In a mower's deck lift, a tie bar joins the tops of two steel cranks. Each crank is an 8 mm plate with a reamed 14 mm eye, and stands in the middle of a fork in the tie bar, 19 mm wide inside. A plated 10 mm pin passes through fork and eye. Provide the bearing between pin and crank. The crank swings through about 93 degrees at some 5 degrees a second, in dust and wet, and is rarely greased. At worst one joint takes the lift actuator's full 3,000 N. The plate must not wander sideways in the fork. 1,200 a year.

The plate alone would give the pin 8 mm of bearing, or 3,000 / (10 × 8) = 38 MPa. I let the bush fill the fork instead. At 18.5 mm long it brings the pressure down to 16 MPa and leaves 0.5 mm of end play in the 19 mm gap. It sticks out 5.25 mm on each side of the plate, and so also keeps the crank in the middle.

Phosphor bronze suits slow swinging with little grease and doesn't rust to the pin. The bush is turned from bar. Its outside is 14.04 mm, a 0.04 mm press in the eye, so movement takes place at the pin. The bore is reamed to 10.1 mm. A 0.4 mm chamfer outside at one end starts it in the eye, and one in the bore at the other end guides the pin.

The part in FreeCAD (millimetres):

```python
"""Eye bush."""

import FreeCAD as App
import Part
from FreeCAD import Vector

PRESS = 0.04  # a pressed shaft is so much larger than its reamed hole
EYE_D = 14
PIN_D = 10
TIE_W = 25
TIE_WALL = 3


def bush(bore, d, length):
    """A bush that hangs from z = 0."""
    base = Vector(0, 0, -length)
    body = Part.makeCylinder(d / 2, length, base).cut(Part.makeCylinder(bore / 2, length, base))
    rims = [(d / 2, -length), (bore / 2, 0)]
    edges = [
        e
        for e in body.Edges
        if isinstance(e.Curve, Part.Circle)
        and any(abs(e.Curve.Radius - r) < 1e-4 and abs(e.Curve.Center.z - z) < 1e-4 for r, z in rims)
    ]
    return body.makeChamfer(0.4, edges)


EYE_BUSH = (PIN_D + 0.1, EYE_D + PRESS, TIE_W - 2 * TIE_WALL - 0.5)

result = bush(*EYE_BUSH)
Part.show(result)
```
